Two upright plates, 20 mm apart, form a drone's nose and hold its two cameras. This is the right one. Positions are y, h in mm: y rearward from the aircraft's centre, h above the deck's top.

1. M3 screws from outside join it to a beam at -162, -6 and -138, -6, and to crossbars at -179.5, 35.5 and -151, 41.5.
2. The flight camera pivots on an M2 screw at -189, 22.5. Its lens reaches 13.8 mm ahead of the pivot and tilts from 0 to 40 degrees up. The plate should shield the lens.
3. The fuselage's side panel begins at y = -131.
4. The crossbars carry a 153 g camera, hinged at -176.5, 53. In a full-power climb it presses down with 9 N, shared by both plates.
5. The outside is seen, and should be smooth. Low mass, outdoor use.
6. 3,000 a year.

Nine newtons shared by two plates is little. What counts is a stiff, light plate that survives knocks, so I rout it from 3 mm 7075 and anodise it.

The front edge slopes back from y = -206 at h = 14.5 to -200 at h = 37. It stays at least 0.2 mm ahead of the lens through the whole tilt, so a flat obstacle meets metal first. The rear edge stops at -131.6, which is 0.6 mm short of the panel.

Three pockets in the inner face go down to a 1 mm floor. Ribs 2 mm wide part them, and the full 3 mm stays round every screw and the pivot. The outside is left plain.

The lower edge is at h = -10, which leaves 2.4 mm of metal under the beam's screw holes. Outer corners are rounded to 1.5 mm, and the pockets' corners to 2.5 mm for the cutter.

The model, in FreeCAD:

```python
"""Right cheek. Lies flat, inner face up: its x is the aircraft's y, and its y is the height."""

import FreeCAD as App
import Part
from FreeCAD import Vector

M3_CLEAR = 3.2
M2_CLEAR = 2.2
ARM_T = 8
DECK_T = 2
INSIDE_R = 2.5
NOSE_Y = -131
CHEEK_T = 3
CHEEK_REAR = NOSE_Y - 0.6  # clear of the gate's vestige on the panel's front edge
CHEEK = [(-200, 37), (CHEEK_REAR, 50.4), (CHEEK_REAR, -DECK_T - ARM_T), (-168, -DECK_T - ARM_T), (-181, -5), (-196, 4), (-206, 14.5)]
CHEEK_POCKETS = ([(-134, -1.5), (-156, -1.5), (-156, 35.5), (-134, 38)], [(-158, -1.5), (-183, -0.5), (-183, 29), (-158, 35)], [(-185, 0.5), (-195, 6.5), (-203.5, 17), (-185, 17)])
CHEEK_FLOOR = 1
NOSE_POSTS = ((-179.5, 35.5), (-151, 41.5))
BLOCK_Y = -150
BLOCK_SIDE_PITCH = 24
FPV_PIVOT = (-189, 22.5)
BLOCK_SIDE_SCREWS = [(BLOCK_Y + k * BLOCK_SIDE_PITCH / 2, -DECK_T - ARM_T / 2) for k in (-1, 1)]


def rounded_prism(points, z, height, radius):
    """Upright prism on a polygon, with its upright edges rounded."""
    corners = [Vector(x, y, z) for x, y in points]
    prism = Part.Face(Part.makePolygon(corners + corners[:1])).extrude(Vector(0, 0, height))
    upright = [e for e in prism.Edges if e.BoundBox.ZLength > height / 2]
    return prism.makeFillet(radius, upright)


cheek = rounded_prism(CHEEK, 0, CHEEK_T, 1.5)

cuts = [Part.makeCylinder(M3_CLEAR / 2, CHEEK_T + 2, Vector(x, y, -1)) for x, y in (*NOSE_POSTS, *BLOCK_SIDE_SCREWS)]
cuts.append(Part.makeCylinder(M2_CLEAR / 2, CHEEK_T + 2, Vector(*FPV_PIVOT, -1)))
for pocket in CHEEK_POCKETS:
    cuts.append(rounded_prism(pocket, CHEEK_FLOOR, CHEEK_T, INSIDE_R))

result = cheek.cut(cuts)
Part.show(result)
```
